Four of these swing the fingers of a robot's claw, so 1,600 a year. Each joins a fixed crosshead to one finger.

- Distance between the two pins: 220 mm. Both pins are 12 mm and parallel.
- Crosshead end: a tongue 16 mm thick and 22 high, ending 11 mm beyond the pin.
- Finger end: a steel plate 12 mm thick. With the claw closed, its back edge reaches 39 mm up the link from the pin.
- Pins of 30 mm grip are in stock.
- Along the link: up to 600 N, push and pull.
- Sideways: if the fingers are caught, the tool axis's 900 N m is shared by the four links and loads each with up to 1.5 kN at the finger pin. The crosshead end has to hold it.
- Dust and peat get everywhere; no lubrication points.

The sideways load governs. A pair of thin straps would fold under it, so the link is one bar, forked at both ends, with each fork guiding its neighbour on both faces.

The outline with both slots is laser cut from 20 mm plate. Then the ends are rounded to a 10 mm radius and the pin holes reamed. The forks are 30 mm wide to suit the pins, and the shank between them is 16 mm.

The shank begins 49 mm from the crosshead pin. There 1.5 kN x 171 mm bends a 20 x 16 mm section to about 300 MPa, which calls for 42CrMo4.

Each slot is 0.6 mm wider than what it takes, so grit does not jam it. The crosshead's slot is 19 mm deep, enough for the tongue's corner at 15.6. The finger's is 45 mm deep, because the finger's back swings 39 mm into it.

The model, in CadQuery:

```python
"""Claw link."""

import cadquery as cq

CROSSHEAD_TONGUE = 16
FINGER_T = 12
CLAW_LINK_L = 220
CLAW_PLAY = 0.3
CLAW_LINK, CLAW_HALF = (20, 16), 15  # the shank's height and width; half a fork's width
CLAW_SLOTS, CLAW_FORK_ROOT = ((CROSSHEAD_TONGUE, 19), (FINGER_T, 45)), (10, 20)  # what each takes, its depth; web and taper behind it
CLAW_PIN_D = 12


def claw_link_blank():
    """Seen across its pins, with stock on both ends."""
    (web, taper), end = CLAW_FORK_ROOT, CLAW_LINK[0] / 2 + 1
    near, far = CLAW_SLOTS[0][1] + web, CLAW_LINK_L - CLAW_SLOTS[1][1] - web
    edge = [(-end, CLAW_HALF), (near, CLAW_HALF), (near + taper, CLAW_LINK[1] / 2),
            (far - taper, CLAW_LINK[1] / 2), (far, CLAW_HALF), (CLAW_LINK_L + end, CLAW_HALF)]
    blank = (
        cq.Workplane("XY")
        .polyline([(x, -y) for x, y in edge] + edge[::-1])
        .close()
        .extrude(CLAW_LINK[0])
        .edges("|Z")
        .edges(cq.selectors.BoxSelector((near - 1, -CLAW_HALF - 1, 0), (far + 1, CLAW_HALF + 1, CLAW_LINK[0])))
        .fillet(taper)
    )
    for x, (tongue, depth) in zip((0, CLAW_LINK_L), CLAW_SLOTS):
        slot = (
            cq.Workplane("XY", origin=(x, 0, 0))
            .rect(2 * depth, tongue + 2 * CLAW_PLAY)
            .extrude(CLAW_LINK[0])
            .edges("|Z")
            .fillet(3)
        )
        blank = blank.cut(slot)
    return blank


# the side view: round ends, with a pin hole in each
side = (
    cq.Workplane("XZ", origin=(CLAW_LINK_L / 2, 0, CLAW_LINK[0] / 2))
    .slot2D(CLAW_LINK_L + CLAW_LINK[0], CLAW_LINK[0])
    .pushPoints([(-CLAW_LINK_L / 2, 0), (CLAW_LINK_L / 2, 0)])
    .circle(CLAW_PIN_D / 2)
    .extrude(CLAW_HALF, both=True)
)

result = claw_link_blank().intersect(side)
```
